This carrier moves three legs of a walking toy, circling fore-and-aft at 2.8 mm radius without tilting. Datum: the robot's upright axis at mid-height of the link eyes; x right, y forward, z up.

Neighbours:
- two nylon sheaves, 11 mm across, at y ±8.84, z 42.8, x 12.4 to 15.9, which carry it;
- three link eyes, 5 mm high with 4.1 mm bores, at radius 16.3: one behind, two 120 degrees round;
- three thread-forming screws, 2.2 by 6 mm, driven from below, whose 7 mm washer heads hold the eyes up;
- a second carrier, moving oppositely: arms up to z 10.7, a gusset down to 4.5 mm from the axis, and an upright that sweeps x −20 to −12, y −18 to 3.6;
- the gearbox wall at x 12.2, and a guide slot from x 12.2 to 15.85 at z 16.9 to 18.5;
- a 5.4 mm shank at y 0, mean z 28.9, whose crank web turns outside x 16.1.

200,000 a year. Loads: 47 N down at each eye, or 200 N sideways at one until its link stops.

With the other carrier's arms reaching z 10.7, this one has to pass over them. Its plate starts at z 11.0, and long posts reach down to the links. They are 6.8 mm thick above the eyes and 3.9 mm through them. The plate is cut away for the other upright and its gusset.

The upright hangs 14 mm off centre, so 141 N bends it with about 1,980 N mm. The crank web leaves only 0.4 mm outside it, too little for ribs. It gains strength by width instead: 26 by 3.3 mm gives 42 MPa, within acetal's 65 or so.

A 12.2 mm window passes the shank. The carrier's circle sweeps 5.4 + 5.6 = 11 mm, which leaves 0.6 mm all round. The upright widens there, leaving 19 mm beside the hole, but 18.2 mm just below its middle. At 3.2 mm thick, this would see 64 MPa from bending and 2 from the pull if the guide slot took no share: 66, over acetal's 65. So the upright needs the slot. Unheld, it would bow out some 3 mm there, and the slot's edge is only 0.15 mm away. The slot and the gearbox wall behind the upright's top edge, at least 30 mm apart, then share the bending. At the weak section, 23 mm below that edge, at most 23/30 of it is left: 64 × 23/30 + 2 = 51 MPa.

Acetal slides well on nylon, and is moulded in one shot. The 200 N side load may bend it for good; this needs testing.

The model, in CadQuery:

```python
"""Right strider. A plate with three long posts under a wide upright, about the robot's upright axis at mid-height of the link eyes. The plate is notched for the left strider, and the upright has a window for the waist crank."""

import math
import cadquery as cq

DRAFT = 1
FINE_DRAFT = 0.6  # pilot holes
PLAY = 0.2
PILOT = 1.75
WASHER_D = 7
DECK_TOP = 74
SHOULDER_Z = 98.3
WHEEL_TEETH = 32
PINION_TEETH = 10
CENTRES = 10.7
THROW = 2.8
SHEAVE_D = 11
SHEAVE_PLAY = 0.14
CRANK_Y = CENTRES * math.sin(math.pi * 13 / (WHEEL_TEETH + PINION_TEETH))  # 13 pitches apart, so that both cranks stand alike
STRIDER_X = (12.4, 15.7)
RIGHT_UPRIGHT = 13
WAIST_AXIS = (0, 84.4)
WAIST_SHANK = 5.4
FULCRUM_Z = 55.5
POST_R = 16.3
POST_D = 3.9
EYE_H = 5
SPIDER_T = (2.5, 2.9)


def sin(degrees):
    return math.sin(math.radians(degrees))


def cos(degrees):
    return math.cos(math.radians(degrees))


def tan(degrees):
    return math.tan(math.radians(degrees))


def around(angle, r, z=0):
    """A point r from the robot's upright axis; angle 0 is the rear, 90 the robot's right."""
    return cq.Vector(r * sin(angle), -r * cos(angle), z)


POST_END = EYE_H / 2 + PLAY / 2
STRIDER_RISE = SPIDER_T[0] + 2 * THROW + 0.3  # the right spider passes over the left one
X = cq.Vector(1, 0, 0)
Z = cq.Vector(0, 0, 1)


def rod(at, way, d, length, draft):
    """A round body from at along way, which narrows by its draft."""
    return cq.Solid.makeCone(d / 2, d / 2 - length * tan(draft), length, at, way)


def pilot(at, way, depth):
    """The hole in which a screw forms its thread."""
    return rod(at, way, PILOT, depth, FINE_DRAFT)


def mirrored(points):
    return [*points, *[(-u, v) for u, v in reversed(points) if u]]


low = POST_END + STRIDER_RISE
top = low + SPIDER_T[1]
half, high = RIGHT_UPRIGHT, SHOULDER_Z - FULCRUM_Z
knee = DECK_TOP - FULCRUM_Z + THROW + 0.5


def legs(inset):
    """The upright's outline below the eccentrics, as y and z."""
    rise = inset * math.tan(math.atan2(2.6, high - 14 - knee) / 2)
    return mirrored([
        (half - inset, 0),
        (half - inset, knee + rise),
        (half + 2.6 - inset, high - 14 + rise),
        (half + 2.6 - inset, high),
    ])


# A plate that hangs on the two eccentrics
start = STRIDER_X[0] - 0.2
thickness = STRIDER_X[1] - start
inset = thickness * tan(DRAFT)
length, width = 2 * CRANK_Y + SHEAVE_D + 4, SHEAVE_D + 4
head = (
    cq.Workplane("YZ", origin=(start, 0, high))
    .slot2D(length, width)
    .workplane(offset=thickness)
    .slot2D(length - 2 * inset, width - 2 * inset)
    .loft(ruled=True)
)
upright = (
    cq.Workplane("YZ", origin=(start, 0, 0))
    .polyline(legs(0))
    .close()
    .workplane(offset=thickness)
    .polyline(legs(inset))
    .close()
    .loft(ruled=True)
    .union(head)
)
inner, foot = STRIDER_X[0] - 0.15, top - 0.5
thin = (
    cq.Workplane("XZ")
    .polyline([(inner + foot * tan(0.5), foot), (20, foot), (20, 60), (inner + 60 * tan(0.5), 60)])
    .close()
    .extrude(30, both=True)
)
upright = upright.intersect(thin)
for y in (-CRANK_Y, CRANK_Y):
    upright = upright.cut(rod(cq.Vector(STRIDER_X[1], y, high), -X, SHEAVE_D + SHEAVE_PLAY, 5, 0.5))

spider = (
    cq.Workplane("XY", origin=(0, 0, low))
    .polyline([(STRIDER_X[1], -half - 0.1), (STRIDER_X[1], half + 0.1), (-14.5, 11.7), (-14.5, 4.7), (-8, 4), (-1, 0), (-3.5, -10), (-3.5, -17), (3, -18.5)])
    .close()
    .extrude(top - low)
    .pushPoints([around(angle, POST_R).toTuple()[:2] for angle in (0, 120, 240)])
    .circle((WASHER_D + 0.2) / 2)
    .extrude(top - low)
)

part = spider.union(upright)
part = part.cut(rod(cq.Vector(STRIDER_X[1], 0, WAIST_AXIS[1] - FULCRUM_Z), -X, WAIST_SHANK + 2 * THROW + 1.2, 5, 0.5))

# Each post carries an upper link's eye.
for angle in (0, 120, 240):
    cored = angle != 120  # the third post lies under the upright, and its pilot hole cores it
    part = part.union(rod(around(angle, POST_R, low), -Z, WASHER_D - PLAY, STRIDER_RISE, DRAFT))
    part = part.union(rod(around(angle, POST_R, POST_END), -Z, POST_D, 2 * POST_END, 0.5))
    part = part.cut(pilot(around(angle, POST_R, -POST_END), Z, 7.5 if cored else top + POST_END - 0.9))
    if cored:
        part = part.cut(rod(around(angle, POST_R, top), -Z, 2.8, top - 6, DRAFT))

result = part
```
